Design the hollow shaft that joins motor, reducer input and brake in a robot joint. It turns at 3,025 rpm with 2.3 N·m at most. A fixed-size Ø18 tube runs right through it.

Positions in mm from the front bearing's rear face, positive toward the brake:

- Seal for a Ø21 track: -42.5 to -38.5
- Wave generator, bore 23 with one flat, bonded: -34.5 to -24.5, backed by a 1.2 mm circlip in front
- Seal for a Ø25 track: -12.5 to -8.5
- Bearings, 25 x 37 x 7: -7 to 0 and 42 to 49
- Magnet rotor, bore 28, bonded: 8.5 to 36.5
- Brake discs, bore 25 with two flats: from 49
- Nut M24 x 0.75, which must stop at 59.55

Bearing seats and wave generator seat must run true to each other. We need 6,000 a year.

Two seals run on this shaft and three seats must share one axis, so it is turned from 42CrMo4 and the tracks and seats are ground. Grinding alone isn't enough for the tracks: the steel comes with some 30 to 35 HRC, and lips that rub at up to 4 m/s want at least 45. So the turned shaft is hardened and tempered to 45 to 50 HRC. Grinding comes after that, because so thin a tube warps a little in the heat and the seats must run true.

Diameters step up from both ends to the magnet seat, so everything slides on from its own side. The magnet seat, just under Ø28, ends in the shoulders that both bearings stop on. A small collar stops the magnets.

The bore is Ø19, which clears the tube by 0.5 mm all round. That leaves 1 mm of wall at the nose and 1.2 mm behind the wave generator's flat. Torque is no problem there: 2300 / (2π × 10.1² × 1.2) = 3 MPa.

At the brake end two flats, 0.8 mm deep, drive the discs. The nut stops on a shoulder with a relief groove beside it, so its position doesn't depend on how hard it is tightened.

The model, in build123d:

```python
"""Large rotor shaft. z points toward the brake; the front bearing's rear face, from which the brief measures, is at z = -28.5.
Turned from 42CrMo4, hardened and tempered to 45 to 50 HRC, then ground on seal tracks and seats."""

from build123d import *

BEARING_BOND = 0.01
BOND = 0.04  # glue line
SEAM = 5  # gap between two modules, through which a spanner reaches the coupling screws
LEDGE = 0.8  # the flange stands this far into the seam and carries the sealing band
STEP = 0.5  # the barrel stands this far over neck and branch
SHIELD_PLATE = 3
SHIELD_LIP = 1.5
WAVE_SPRING = 1
RING_GAP, RING_THICK, WHEEL_THICK, WASHER_THICK = 0.8, 1, 1.5, 1
WHEEL_AT = RING_GAP + RING_THICK
DISCS_AT = WHEEL_AT + WHEEL_THICK + WASHER_THICK
DISC_CONE, SHIM = 0.25, 0.5  # the shim is chosen in steps of 0.1 to leave this cone, where the discs' force hardly changes with their height
ROTOR_HUB, HUB_PILOT = 6.5, 1.5
POST = 15
CAP_POST = 10
PLATE_THICK = 3
PLATE_TOP = POST + PLATE_THICK
BOARD_AT, BOARD_THICK = PLATE_TOP + POST, 1.6
RELIEF = 1.5


class Size:
    """One size of joint module. z runs along the joint's axis toward the brake."""

    def __init__(self, **sizes):
        self.__dict__.update(sizes)
        self.barrel = self.neck + STEP
        self.seat = self.branch - self.recess  # the branch's coupling face
        self.flange = self.recess + LEDGE  # thickness of a keyhole flange
        self.face = self.rim - SEAM - self.recess  # the output's coupling face
        self.gear_front = self.face + self.flange_hub
        self.floor = self.bulkhead + self.bulkhead_thick
        self.front_bearing = self.nose + self.seal[1] + SHIELD_LIP
        self.rear_bearing = self.shield - SHIELD_LIP - WAVE_SPRING - self.bearing[2]
        self.brim_thread = self.brim_screw - self.brim - self.outer_wide + 1.2
        self.deck = self.shield - SHIELD_PLATE  # where the end shield seats
        self.hub_at = self.shield + DISCS_AT + DISC_CONE + self.discs * self.disc[2] + SHIM
        self.hub_stop = self.hub_at + HUB_PILOT  # the rotor hub stops on this shoulder
        self.cap_seat = self.shield + BOARD_AT + BOARD_THICK + CAP_POST


LARGE = Size(
    name="Large", neck=57.5, rim=-66, branch=69.5, crease=((0, -26.5), (30, -37), (58, -61.5)),
    cap_seam=43, cap_top=75, cap_edge=8, cap_wall=2.8, bead=60.5, bead_wide=7, cap_screws=4, post_circle=48, well=8,
    # coupling
    recess=3.5, pilot=55, screw=4, screws=10, screw_circle=49, screw_long=12, washer=0, thread=9, keyhole=8.6, twist=10, spigot=43.5,
    # inside of the housing
    room=55, bulkhead=-33, bulkhead_thick=5, nose=-41, nose_r=22.5, sleeve=46, rib_top=-20,
    pocket=53.5, pocket_floor=28, boss=8, window=(-10, 24, 18), tie_at=34,
    # size 25 reducer
    gear="SHG-25-120", gear_bore=55, ratio=121, gear_screws=12, brim_circle=51, brim_screw=30, brim=3, race=42.5, outer_wide=19, spline_wide=11, spline_circle=38.5,
    spline_screws=16, spline_screw=14, spline_grip=7.5, teeth=31.5, spline_pilot=(33, 2.5), cam=(-63, -53), cam_bore=23, flange_hub=7.5, o_ring=(90, 1.5), circlip=(22, 1.2),
    # motor, brake, encoders and drive
    stator=85, stator_bore=52, stack=(-20, 8), end_turns=7, rotor_seat=28, shaft_bore=19, bearing=(25, 37, 7), bearing_name="6805", inner_ring=28.8, seal=(32, 4), inner_seal=(21, 29, 4),
    shield=23, plate=52, hub_thread=24, friction=40, shim=35, reader=(17, 36, 270), code_ring=(49, 30), tube=(18, 15), hub_screw=170,
    wheel=(28, 18.5, 1.5), flank=38, spoke=5.5, spoke_root=8, pin=(31.5, 205), pin_stem=6, pin_head=11, bush=12, bush_collar=14, brake="Large brake",
    disc=(39.6, 25.5, 0.5, 1.3), discs=3, disc_force=110, lead_hole=(37.5, 8), board=52.5, grommet=(4, 9),
    sockets=dict(J1=(-31, 0), J2=(30, 0), J3=(0, 30), J4=(-14, -12), J5=(37, -11), J6=(-38, -11), J7=(-6, -37), J8=(6, -37)),
    leads=dict(J1=32, J2=38, J3=55, J4=34, J5=55, J6=46, J7=55, J8=50), arch=10, motor_leads=("AWG16 PTFE", 9.5, 2.1), shaft_net="+48V",
    rated=140, peak=207, speed=150, motor_torque=2.3,  # the brake slips at 2.1 N m on the rotor
    grams=dict(flexspline=115, outer=510, inner=405, spline=205, cam=205, stator=640, rotor=270, ring=16, reader=4, disc=2.8, inner_seal=2.5, shim=1.8))


def section(points):
    """A half section (radius, z), to revolve about z."""
    with BuildSketch(Plane.XZ) as half:
        with BuildLine():
            Polyline(*points, close=True)
        make_face()
    return half.sketch


def ring(inner, outer, z0, z1):
    return section([(inner, z0), (outer, z0), (outer, z1), (inner, z1)])


def turned(outline):
    outside, inside = outline
    return section([*outside, *inside[::-1]])


DRIVE_FLAT, JOURNAL_PRESS = 0.8, 0.005  # depth of the rotor shaft's flats, and its bearings' interference on the radius


def rotor_shaft_outline(s, stock=0):
    """From the inner seal's track and the wave generator's seat over seal and bearing seat, magnet seat and rear bearing seat to the hub's thread."""
    nose, cam, seat = s.inner_seal[0] / 2 + stock, s.cam_bore / 2 - BEARING_BOND + stock, s.bearing[0] / 2 + JOURNAL_PRESS + stock
    magnet, thread, bore = s.rotor_seat / 2 - BOND, s.hub_thread / 2, s.shaft_bore / 2
    tip, front, top = s.gear_front - s.inner_seal[2], s.cam[0] - 2.7, s.hub_at + ROTOR_HUB
    shoulder, collar, stop = s.front_bearing + s.bearing[2], s.stack[0] - 2.5, s.hub_stop
    outside = [(nose - 0.3 - stock, tip), (nose, tip + 1), (nose, front), (cam - 0.4 - stock, front), (cam, front + 0.4 + stock), (cam, s.cam[1]),
               (seat - 0.4, s.cam[1]), (seat, s.cam[1] + 1), (seat, shoulder), (magnet, shoulder), (magnet, collar),
               (magnet + 1, collar), (magnet + 1, s.stack[0]), (magnet, s.stack[0]), (magnet, s.rear_bearing - 0.3), (magnet - 0.3, s.rear_bearing), (seat, s.rear_bearing),
               (seat, stop - 0.3), (seat - 0.1 - stock, stop), (thread, stop), (thread, top - 0.6), (thread - 0.6, top)]
    return outside, [(bore + 0.3, tip), (bore, tip + 0.3), (bore, top - 0.3), (bore + 0.3, top)]


def rotor_shaft_grooves(s):
    """Circlip groove (DIN 471) and thread relief: radius, from, to."""
    return [(s.circlip[0] / 2, s.cam[0] - s.circlip[1] - 0.1, s.cam[0]), (s.hub_thread / 2 - 0.6, s.hub_stop, s.hub_stop + RELIEF)]


def clutch_flats(s):
    """How far the two flats at the brake end lie from the axis, and where they begin."""
    return s.bearing[0] / 2 - DRIVE_FLAT, s.rear_bearing + s.bearing[2]


s = LARGE

flat, start = clutch_flats(s)
with BuildPart() as shaft:
    revolve(turned(rotor_shaft_outline(s)), Axis.Z)
    for root, z0, z1 in rotor_shaft_grooves(s):
        revolve(ring(root, root + 2, z0, z1), Axis.Z, mode=Mode.SUBTRACT)
    with Locations((s.cam_bore / 2 - DRIVE_FLAT, 0, s.cam[1])):  # keys the bonded wave generator
        Box(4, s.cam_bore, 20, align=(Align.MIN, Align.CENTER, Align.MAX), mode=Mode.SUBTRACT)
    with Locations((0, 0, start)), PolarLocations(flat, 2):  # key friction ring and pressure washer
        Box(4, s.bearing[0], 20, align=(Align.MIN, Align.CENTER, Align.MIN), mode=Mode.SUBTRACT)

result = shaft.part
```
